A welded robot stand has a 16 mm steel deck on a frame 80 mm high, which is shimmed level on the floor. Floor anchors pull it down at four points where no frame rail lies beneath. This part carries the pull from deck to floor, so that the deck doesn't bend.

- Fill the 80 mm between the deck's underside and the shims on the floor.
- Let an M16 anchor pass; the deck's hole above is 18 mm and on the same axis.
- Carry up to 40 kN of anchor tension in compression.
- Stay within 40 mm diameter: a frame rail's face is as near as 20 mm to the anchor's axis.
- Be weldable to the deck from below.
- Dry indoor floor, painted with the stand.
- 1,200 a year.

The load is pure compression along a short column, so a plain tube does the job. S235 welds to the deck without special care. Sawing the tube square to 80 mm is the only forming step.

The bore is 20 mm, 2 more than the deck's hole. The deck therefore guides the anchor, and a sleeve welded 1 mm off centre still doesn't foul the line of the hole.

The outside is 32 mm. That gives π/4 × (32² − 20²) = 490 mm² of steel, and 40 kN makes 82 MPa, about a third of yield. It also leaves 4 mm to the rail's face, where a 40 mm tube would touch it. No welding torch fits in 4 mm, so beside a rail the weld runs round the open side only. That is enough, as it only has to keep the sleeve in its place.

The floor can't take the sleeve's bare end: C20/25 concrete bears about 40 MPa under a small area, and 82 MPa is twice that. A wider sleeve doesn't cure this: even at 40 mm, hard against the rail, it would press with 42 MPa. The stand's designer is therefore asked to put a steel plate of 60 × 60 × 12 mm with an 18 mm hole on the floor under each sleeve, and to have the frame shimmed level at least 12 mm above the floor. The sleeve keeps its 80 mm and stands on the plate. Where it stands higher, steel shims with the same hole must fill the gap between plate and sleeve before the anchor is tightened, or the deck bends after all. The plate may reach under the rail, and it lowers the pressure to 40 kN / (60² − π/4 × 18²) = 12 MPa.

The model, in CadQuery, is of the sleeve alone, as plate and shims are loose pieces on the floor:

```python
"""Anchor sleeve."""

import cadquery as cq

rail = 80
anchor_sleeve = (20, 32)  # bore and outside diameter

bore, outside = anchor_sleeve

# z = 0 stands on a steel plate or its shims, never on bare concrete
result = cq.Workplane("XY").circle(outside / 2).circle(bore / 2).extrude(rail)
```
